Carries the free-running tail cone that presses cups against an engraver's rotary drive. The cone must spring back 5 mm and no further. 200 a year.

Datum: back face of the cone's hub, z towards the work, mm.
- Cone: bore 10, straight for 12.
- Two 10 x 26 x 8 ball bearings side by side, z −23 to −39. The shaft slides in their inner rings.
- Spring between cone and front bearing: 16 outside, 12 inside, giving 74 N at 21 long and 148 N at 16.
- Behind the rear bearing, an M6 screw with a 12 mm washer keeps the shaft in.
- Sideways load: 48 N, up to 60 in front of the front bearing.
- 30 rpm, indoors, handled often.

Everything sits on one axis, so this is a stepped pin, turned from 303 bar; it stays clean in the hand and needs no plating.

- **Cone seat:** 10.04 mm diameter and 10 mm long, a press fit in the cone's 10 mm bore.
- **Collar:** 18 mm diameter and 2 mm thick. It backs the cone and carries the spring, leaving it the 21 mm it needs at rest.
- **Guide:** 11.6 mm diameter, so the spring cannot buckle off the axis.
- **Journal:** 9.98 mm diameter, which slides in the bearings. The guide ends 5 mm in front of the front bearing, and this step is the stop.

The M6 thread is 10 mm deep in the end. Its tapping hole ends 4 mm behind the front bearing's front face, so at that face the section is still solid: 48 N x 60 mm over 98 mm³ is 29 MPa.

CAD program (OpenSCAD, mm):

```openscad
// Tail shaft. Pressed into the tail cone; it slides in the two bearings against the spring, as far as its step. Origin: on the back of the cone

$fn = 96;

PITCH = 1.0;  // M6
PRESS = 0.02;  // half of what the cone seat is larger than the cone's bore
SLIP = 0.02;  // a reamed hole is so much larger than the pin that slides in it
B6000 = [10, 26, 8, 15.1];
TAIL_FIT = 12;
TAIL_COLLAR = 2;
TAIL_TRAVEL = 5;
TAIL_WIRE = 2;
TAIL_SPRING_D = 16;
TAIL_FITTED = 21;
TAIL_BEARING = -TAIL_COLLAR - TAIL_FITTED;  // the front bearing's face, from the back of the cone
TAIL_END = TAIL_BEARING - 2 * B6000[2];

fit = B6000[0] + 2 * PRESS;
journal = B6000[0] - SLIP;
guide = TAIL_SPRING_D - 2 * TAIL_WIRE - 0.4;
step = TAIL_BEARING + TAIL_TRAVEL;
end_chamfer = 0.4;
fit_chamfer = 0.6;
eps = 0.01;

// Revolves a profile of (diameter, z) about Z.
module turned(corners) {
    rotate_extrude()
        polygon([for (c = corners) [c[0] / 2, c[1]]]);
}

// Threads at their major diameter; a blind one has its tapping hole below.
module tapped(m, pitch, depth) {
    translate([0, 0, -eps]) {
        cylinder(d = m, h = depth + eps);
        cylinder(d = m - pitch, h = depth + 2 * pitch + eps);
    }
}

difference() {
    turned([
        [0, TAIL_END],
        [journal - 2 * end_chamfer, TAIL_END],
        [journal, TAIL_END + end_chamfer],
        [journal, step],
        [guide, step],
        [guide, -TAIL_COLLAR],
        [TAIL_SPRING_D + 2, -TAIL_COLLAR],
        [TAIL_SPRING_D + 2, 0],
        [fit, 0],
        [fit, TAIL_FIT - 2 - fit_chamfer],
        [fit - 2 * fit_chamfer, TAIL_FIT - 2],
        [0, TAIL_FIT - 2]
    ]);
    translate([0, 0, TAIL_END])
        tapped(6, PITCH, 10);
}
```
